A gantry's cross beam is screwed between two welded legs. This part gives the beam a true seat on the leg, whose 12 mm steel plate warps when its ribs are welded on.

- Datum: the centre of the beam's end face, which is 100 mm wide and 400 mm high.
- Six M10 screws pass from the leg into the beam, at 22 mm either side of the centre and at heights of -150, 0 and 150 mm.
- Two 8 mm dowels sit on the centre line at heights of -75 and 75 mm.
- The leg plate ends 55 mm behind the centre line.
- The joint carries up to 700 N m about the beam's long axis.
- The seat must be square to the beam after all welding.
- 40 are needed a year.

The leg can't be flat after welding, so the seat has to be machined last, and it should be small. I weld a separate S235 pad to the leg plate and machine only that.

The pad is laser-cut from 8 mm plate. Once the leg is stress relieved, 3 mm is faced off, which leaves 5 mm. The screw holes, 11 mm, and the two 8 mm dowel holes are made in the same state, so welding can't shift them.

It measures 90 x 380 mm. The beam's end overhangs it by 5 mm at the sides and 10 mm at top and bottom, so the weld round the pad lies in a step and never touches the beam. Behind, 10 mm of leg plate remains for that weld.

The moment puts 700 / (4 x 0.152) = 1.15 kN across each of the four outer screws, which is little for M10. The dowels fix the position when the beam is taken off and refitted.

CAD program (CadQuery, mm):

```python
"""Beam pad, as machined. It stands on the leg plate at z = 0; the centre of the beam's end face is at (0, 0, 5), and heights run along y."""

import cadquery as cq

CLEARANCE = {3: 3.4, 4: 4.5, 5: 5.5, 6: 6.6, 8: 9, 10: 11}
BEAM_PAD = (90, 380, 5)
BEAM_BOLTS, BEAM_DOWELS = [(x, z) for x in (-22, 22) for z in (-150, 0, 150)], [(0, -75), (0, 75)]

w, h, t = BEAM_PAD
d, lead = 8, 0.5  # reamed H7, with a lead-in

pad = (
    cq.Workplane("XY")
    .box(w, h, t, centered=(True, True, False))
    .edges("|Z")
    .fillet(5)
    .faces(">Z")
    .workplane(origin=(0, 0, t))
    .pushPoints(BEAM_BOLTS)
    .hole(CLEARANCE[10])
    .faces(">Z")
    .workplane(origin=(0, 0, t))
    .pushPoints(BEAM_DOWELS)
    .cskHole(d, d + 2 * lead, 90)
)

result = pad
```
